Datum: the face against the motor housing; z rearward, y up from the shaft axis, x right seen from behind. Sizes in mm.

- Closes a servo motor's rear, carries a bearing and encoder, and leads blower air past the sealed inside into the housing's corner channels.
- Housing: 202 x 185 outline over its side shrouds, bore 176 by 8 deep, M8 threads at (±89, ±42), 3 mm dowel at (42, 89) standing out 4.
- Bearing 72 x 17 in a grooved steel sleeve, 80 outside, z -28 to -3; 600 N radial.
- Encoder: 50 across, z 7 to 36, M3 screws at (±32, 0), z 32. Its cover enters a 74 bore at z 44, and has four M4 screws at radius 43.5, on the diagonals.
- Blower cowl at z 44: M5 screws at (86, -16), (24, 86), (-86, 16), (-16, -86), each through a hollow locating peg 8.6 across and 2 long.
- Connector: 28 square, seat at y 96, z 20, four M3 screws on a 22.6 square.
- Stator socket: M3 at (±21, 68), z 5.
- Earth lug: M5 at (-21, 57.5), z 24.
- Motor plate at y -100: M10 bolts from below at x ±76, z 14.
- M8 lifting eye at x -42, z 16.
- 120 °C, IP65; 2,000 a year.

One piece has to seal, align a bearing and carry air, so I cast it in A356 in a permanent die. The steel sleeve lies in the die and is cast in, because a plain aluminium bore would grow away from the bearing ring at 120 °C. Bearing bore and spigot are then machined in one chucking, which keeps the shaft true to the housing.

The spigot is 7.5 mm long, with 0.08 mm of play and an O-ring groove. Four ducts run through the corners, outside the sealed cavity. Pockets open to the sides let the M8 bolts clamp on 8 mm of metal. Four diagonal ribs tie the bearing hub to the outer wall, and the back wall is 9 mm thick.

A flat land 104 mm wide on top takes the connector and eye. The feet are cast on; pads rising into the lower ducts lengthen their M10 threads to 15.5 mm.

The model, in CadQuery:

```python
"""Rear shield."""

from math import cos, radians, sin, tan
import cadquery as cq

HEIGHT = 100                      # shaft above the feet
HOUSING_AT, HOUSING_L = 74, 276
REAR_AT, REAR_L = HOUSING_AT + HOUSING_L, 44
HALF_W, HALF_H, CORNER_R = 101, 92.5, 5     # over the shrouds
DRAFT, CORE_DRAFT, STOCK = 1, 2, 1.5        # castings
BLEND = 1.5                       # at the roots of cast ribs
LEAD = 0.5                        # lead-in chamfers
SPIGOT_PLAY = 0.08
CLEAR = {3: 3.4, 4: 4.5, 5: 5.5, 8: 9, 10: 11}
PITCH = {3: 0.5, 4: 0.7, 5: 0.8, 8: 1.25, 10: 1.5, 12: 1.75, 16: 1.5, 50: 1.5}
TAP_DRILL = {3: 2.5, 4: 3.3, 5: 4.2, 8: 6.8, 10: 8.5, 12: 10.2, 16: 14.5}
RECESS_RIB = 8
LUG_W = 16
BOLT_OUT, BOLT_SIDE = 89, 42      # M8 shield bolts
FOOT_IN = 57
FOOT_OUT = 87
FOOT_HOLE = 76
FOOT_THREAD = 15.5
CAVITY_R = 82
SPIGOT_D, SPIGOT_L, SEAL_GROOVE_AT = 176, 7.5, 2.7
GROOVE_W = 2.65
GROOVE_DEPTH = 1.5
DOWEL_D = 3
DOWEL_DEPTH = 6
REAR_DOWEL = (BOLT_SIDE, BOLT_OUT)
REAR_BEARING = (35, 72, 17, 11, 9)          # 6207 C3
SLEEVE_WALL, ANCHOR_W, ANCHOR_DEPTH = 4, 5, 1
REAR_SLEEVE_AT, REAR_SLEEVE_L = 322, 25
TUBE_R = 97
LAND_W, LAND_TOP = 104, 96
POCKET_FLOOR, POCKET_MOUTH, POCKET_AT = 81, 34, 8
REAR_FOOT_L = 28
DUCT = ((55, 87.5), (55, 76), (77, 54.2), (96, 62.8), (96, 87.5))
BACK_WALL, REAR_HUB_R, WELL_R, WELL_FLOOR, NECK_BORE = 9, 46, 37, 5, 40
CONNECTOR_AT, LEAD_HOLE, PAIR_HOLE = 20, 18, 14     # the encoder's plug passes through both holes
LEAD_DRILL, PAIR_DRILL = LAND_TOP - CAVITY_R + 5, LAND_TOP - WELL_R + 4
REAR_EYE = (-42, 16)
EARTH_BOSS, EARTH_BOSS_AT = (-21, 57.5), 24
SOCKET_AT = 5
SOCKET_EAR = (21, 68)
SOCKET_BOSS = 9
TETHER_R, TETHER_SEAT, COVER_SCREW_R = 32, 32, 43.5
COWL_SCREW_OUT, COWL_SCREW_SIDES = 86, (-16, -24, -16, -16)     # the upper one stands aside, so that the cowl fits one way only
PEG_D = 8.6
PEG_L = 2
PLUG_PITCH = 22.6


def outline(points, plane="XY", offset=0):
    """A closed wire through corners (x, y) or (x, y, radius)."""
    corners = []
    for k, point in enumerate(points):
        here, before, after = (cq.Vector(*p[:2]) for p in (point, points[k - 1], points[(k + 1) % len(points)]))
        if len(point) == 2:
            corners.append((here,))
            continue
        a, b = (before - here).normalized(), (after - here).normalized()
        half = a.getAngle(b) / 2
        reach = point[2] / tan(half)
        corners.append((here + a * reach, here + (a + b).normalized() * (point[2] * (1 / sin(half) - 1)), here + b * reach))
    first = corners[0][-1]
    wire = cq.Workplane(plane).workplane(offset=offset).moveTo(first.x, first.y)
    for start, *arc in corners[1:] + corners[:1]:
        wire = wire.lineTo(start.x, start.y)
        if arc:
            wire = wire.threePointArc(*[(p.x, p.y) for p in arc])
    return wire.close()


def section(points):
    """A half section (radius, z), revolved about z."""
    return outline(points, "XZ").revolve(360, (0, 0), (0, 1))


def oblong(x0, y0, x1, y1, *radius):
    return [(x0, y0, *radius), (x1, y0, *radius), (x1, y1, *radius), (x0, y1, *radius)]


def turned(point, angle):
    c, s = cos(radians(angle)), sin(radians(angle))
    return (point[0] * c - point[1] * s, point[0] * s + point[1] * c, *point[2:])


def flipped(points, sx, sy=1):
    return [(p[0] * sx, p[1] * sy, *p[2:]) for p in points]


def ring_of(radius, count, start=0):
    return [turned((radius, 0), start + k * 360 / count) for k in range(count)]


def slope(length, angle=DRAFT):
    return length * tan(radians(angle))


def grown(points, by):
    """The corners of an outline with every side moved outward; the radii follow."""
    area = sum(points[k - 1][0] * p[1] - p[0] * points[k - 1][1] for k, p in enumerate(points))
    way = 1 if area > 0 else -1
    corners = []
    for k, point in enumerate(points):
        here, before, after = (cq.Vector(*p[:2]) for p in (point, points[k - 1], points[(k + 1) % len(points)]))
        a, b = (here - before).normalized(), (after - here).normalized()
        out = cq.Vector(a.y + b.y, -a.x - b.x) * (way * by / (1 + a.dot(b)))
        convex = way * a.cross(b).z > 0
        corners.append((here.x + out.x, here.y + out.y, *[r + (by if convex else -by) for r in point[2:]]))
    return corners


def drafted(points, z0, z1, angle=DRAFT, true_at=None):
    """The outline from z0 up to z1, narrowing upward by the angle, and true to size at z0 or at true_at."""
    true_at = z0 if true_at is None else true_at
    ends = [outline(grown(points, slope(true_at - z, angle)), offset=z).val() for z in (z0, z1)]
    return cq.Solid.makeLoft(ends, True)


def drilled(d, depth, core=None, core_depth=None):
    """A hole down from z = 0 that ends in the drill's point; with a core, d is its thread or reamed part."""
    r, end = (core or d) / 2, core_depth or depth
    wall = [(d / 2, 0)]
    wall += [(d / 2, -depth), (r, -depth), (r, -end)] if core else [(r, -end)]
    return section([(0, 0), *wall, (0, -end - r / tan(radians(59)))]).val()


def drill_depth(size, depth):
    return depth + 2 * PITCH[size]


def tapped(size, depth):
    return drilled(size, depth, TAP_DRILL[size], drill_depth(size, depth))


def facing(x, y, z, way):
    """A place whose z points along way: out of a hole."""
    return cq.Location(cq.Plane((x, y, z), (1, 0, 0), way))


FORE = (0, 0, -1)
AFT = (0, 0, 1)
UP = (0, 1, 0)
DOWN = (0, -1, 0)
QUADRANTS = ((1, 1), (-1, 1), (-1, -1), (1, -1))
SIDE_BOLTS = [(sx * BOLT_OUT, sy * BOLT_SIDE) for sx, sy in QUADRANTS]
COVER_SCREWS = ring_of(COVER_SCREW_R, 4, 45)
COWL_SCREWS = [turned((COWL_SCREW_OUT, side), 90 * k) for k, side in enumerate(COWL_SCREW_SIDES)]
SOCKET_SCREWS = [(side * SOCKET_EAR[0], SOCKET_EAR[1]) for side in (1, -1)]
TETHER_SCREWS = ring_of(TETHER_R, 2)
PLUG_SCREWS = [(sx * PLUG_PITCH / 2, sy * PLUG_PITCH / 2) for sx, sy in QUADRANTS]
SPIGOT_R = (SPIGOT_D - SPIGOT_PLAY) / 2
GROOVE_R = SPIGOT_D / 2 - GROOVE_DEPTH
EYE_THREAD = 14
M5_THREAD = 12
M4_THREAD = 9.5
M3_THREAD = 7.5


def spigot():
    """The shield's spigot with its O-ring groove, from the joint face to the tip."""
    groove_end = SEAL_GROOVE_AT + GROOVE_W
    steps = [(SPIGOT_R, 0), (SPIGOT_R, SEAL_GROOVE_AT), (GROOVE_R, SEAL_GROOVE_AT), (GROOVE_R, groove_end), (SPIGOT_R, groove_end),
             (SPIGOT_R, SPIGOT_L - LEAD), (SPIGOT_R - LEAD, SPIGOT_L)]
    return [(r, -z) for r, z in steps]


REAR_HUB_TIP = REAR_SLEEVE_AT - REAR_AT
REAR_SEAT_END = REAR_HUB_TIP + REAR_SLEEVE_L


def sleeve():
    """The outside of the steel ring that is cast into the shield, with the groove that anchors it, from the mouth to the lip's face."""
    a, groove = REAR_BEARING[1] / 2 + SLEEVE_WALL, REAR_HUB_TIP + (REAR_SLEEVE_L - ANCHOR_W) / 2
    return [(a, REAR_HUB_TIP - STOCK), (a, groove), (a - ANCHOR_DEPTH, groove), (a - ANCHOR_DEPTH, groove + ANCHOR_W),
            (a, groove + ANCHOR_W), (a, REAR_SEAT_END)]


def pocket_outline(side):
    """A bolt pocket in the side; it runs on through the cowl."""
    flare = (POCKET_MOUTH - LUG_W) / 2 / (HALF_W - POCKET_FLOOR)
    root, mouth = LUG_W / 2, LUG_W / 2 + flare * (HALF_W + 5 - POCKET_FLOOR)
    points = [(POCKET_FLOOR, BOLT_SIDE - root, 3), (HALF_W + 5, BOLT_SIDE - mouth), (HALF_W + 5, BOLT_SIDE + mouth), (POCKET_FLOOR, BOLT_SIDE + root, 3)]
    return flipped(points, *side)


joint, back, floor = -STOCK, REAR_L + STOCK, REAR_L - BACK_WALL
tip, nose, top = joint - SPIGOT_L, REAR_HUB_TIP - STOCK, LAND_TOP + STOCK + 0.3


def rib_root(edge):
    """Whether this is a sharp edge where a diagonal rib meets the cavity's walls or floor."""
    middle = edge.Center()
    along_crest = edge.geomType() == "LINE" and middle.z < floor - 1
    return abs(abs(middle.x) - abs(middle.y)) < RECESS_RIB and edge.Length() < 50 and not along_crest


# the cavity, less its ribs and bosses
cavity = section([(REAR_HUB_R, nose), (CAVITY_R, nose), (CAVITY_R, tip), (CAVITY_R - slope(floor - tip, CORE_DRAFT), floor, 3),
                  (REAR_HUB_R + slope(floor - nose, CORE_DRAFT), floor, 3)])
rib = outline([(-3, 12, 2), (3, 12, 2), (4, floor + 2), (-4, floor + 2)], "XZ", -TUBE_R).extrude(2 * TUBE_R)
for angle in (45, 135):
    cavity = cavity.cut(rib.rotate((0, 0, 0), (0, 0, 1), angle))
cavity = cavity.edges().filter(rib_root).fillet(BLEND)
boss_l = floor + 1 - EARTH_BOSS_AT
cavity = cavity.cut(cq.Solid.makeCone(6, 6 + slope(boss_l, 3), boss_l, cq.Vector(*EARTH_BOSS, EARTH_BOSS_AT)))
half_boss = SOCKET_BOSS / 2
for x, y in SOCKET_SCREWS:
    boss = oblong(x - half_boss, y - half_boss, x + half_boss, CAVITY_R + half_boss, half_boss - 0.5)
    cavity = cavity.cut(drafted(boss, SOCKET_AT, floor + 1, -CORE_DRAFT))

# the casting
half = [(HALF_W, -HALF_H, CORNER_R), (HALF_W, HALF_H, CORNER_R), (LAND_W / 2 + 1, HALF_H, 1), (LAND_W / 2, top, 1.5)]
shield = cq.Workplane(obj=drafted(half + flipped(half, -1)[::-1], joint, back, true_at=0))
for side in (1, -1):
    shield = shield.union(drafted(flipped(oblong(FOOT_IN, -HEIGHT - STOCK, FOOT_OUT, 3 - HALF_H, 1.5), side), joint, REAR_FOOT_L))
shield = shield.union(section([(0, nose), (REAR_HUB_R + 1, nose), (REAR_HUB_R + 3, tip), (SPIGOT_R + STOCK, tip), (SPIGOT_R + STOCK + 0.3, joint, 1.5),
                               (SPIGOT_R + STOCK + 2.5, joint), (SPIGOT_R, 0), (0, 0)]))
shield = shield.cut(cavity)
for side in QUADRANTS:
    shield = shield.cut(drafted(pocket_outline(side), POCKET_AT, back, -DRAFT))
    shield = shield.cut(drafted(flipped([(x, y, 3) for x, y in DUCT], *side), joint, back, -DRAFT, true_at=0))
for side in (1, -1):        # pads in the lower ducts lengthen the threads of the feet
    pad = [(FOOT_HOLE - 13, -DUCT[0][1] - 2), (FOOT_HOLE + 13, -DUCT[0][1] - 2), (FOOT_HOLE + 8, FOOT_THREAD - HEIGHT, 3), (FOOT_HOLE - 8, FOOT_THREAD - HEIGHT, 3)]
    shield = shield.union(drafted(flipped(pad, side), joint, REAR_FOOT_L, true_at=REAR_FOOT_L / 2))
# the sleeve's room, shaft neck and encoder well
neck, well = NECK_BORE / 2 - STOCK, WELL_R - STOCK
a, b = REAR_SEAT_END, WELL_FLOOR
shield = shield.cut(section([(0, nose), *sleeve(), (neck, a), (neck - slope(b - a, CORE_DRAFT), b),
                             (well - slope(back - b, CORE_DRAFT), b, 2), (well, back), (0, back)]))
for side in (1, -1):
    tether_boss = flipped(oblong(TETHER_R - 4, -4, WELL_R + 4, 4, 3.5), side)
    shield = shield.union(drafted(tether_boss, b - 1, TETHER_SEAT + STOCK, CORE_DRAFT, true_at=TETHER_SEAT))

# the machined faces
far, hub = 2 * HALF_W, REAR_HUB_R + 10
shield = shield.cut(section([(far, -50), (far, 0), *spigot(), (hub, -SPIGOT_L), (hub, REAR_HUB_TIP), (NECK_BORE / 2, REAR_HUB_TIP), (NECK_BORE / 2, TETHER_SEAT),
                             (WELL_R, TETHER_SEAT), (WELL_R, REAR_L - 1.5), (WELL_R + 0.6, REAR_L), (far, REAR_L), (far, REAR_L + 20), (0, REAR_L + 20), (0, -50)]))
shield = shield.cut(outline(oblong(-far, -5, far, far), "XZ", HEIGHT).extrude(5))
shield = shield.cut(outline(oblong(-far, -5, far, far), "XZ", -LAND_TOP).extrude(-5))

# the holes
shield = shield.cut(cq.Workplane("XY").pushPoints(SIDE_BOLTS).circle(CLEAR[8] / 2).extrude(POCKET_AT))
shield = shield.cut(cq.Workplane("XY", origin=(0, 0, REAR_L)).pushPoints(COWL_SCREWS).circle((PEG_D + 0.4) / 2).extrude(-PEG_L - 0.5))
holes = [
    (drilled(DOWEL_D + 0.1, DOWEL_DEPTH), [facing(*REAR_DOWEL, 0, FORE)]),
    (tapped(5, M5_THREAD), [facing(*EARTH_BOSS, EARTH_BOSS_AT, FORE), *[facing(x, y, REAR_L - PEG_L - 0.5, AFT) for x, y in COWL_SCREWS]]),
    (tapped(4, M4_THREAD), [facing(x, y, REAR_L, AFT) for x, y in COVER_SCREWS]),
    (tapped(3, M3_THREAD), [*[facing(x, y, TETHER_SEAT, AFT) for x, y in TETHER_SCREWS], *[facing(x, y, SOCKET_AT, FORE) for x, y in SOCKET_SCREWS]]),
    # on the land: the way for the leads, with the encoder pair's own hole under it, connector screws and eye
    (drilled(LEAD_HOLE, LEAD_DRILL), [facing(0, LAND_TOP, CONNECTOR_AT, UP)]),
    (drilled(PAIR_HOLE, PAIR_DRILL), [facing(0, LAND_TOP, CONNECTOR_AT, UP)]),
    (tapped(3, M3_THREAD), [facing(x, LAND_TOP, CONNECTOR_AT + z, UP) for x, z in PLUG_SCREWS]),
    (tapped(8, EYE_THREAD), [facing(REAR_EYE[0], LAND_TOP, REAR_EYE[1], UP)]),
    (drilled(10, FOOT_THREAD + 1), [facing(side * FOOT_HOLE, -HEIGHT, REAR_FOOT_L / 2, DOWN) for side in (1, -1)]),
]
for hole, places in holes:
    for place in places:
        shield = shield.cut(hole.moved(place))

result = shield
```
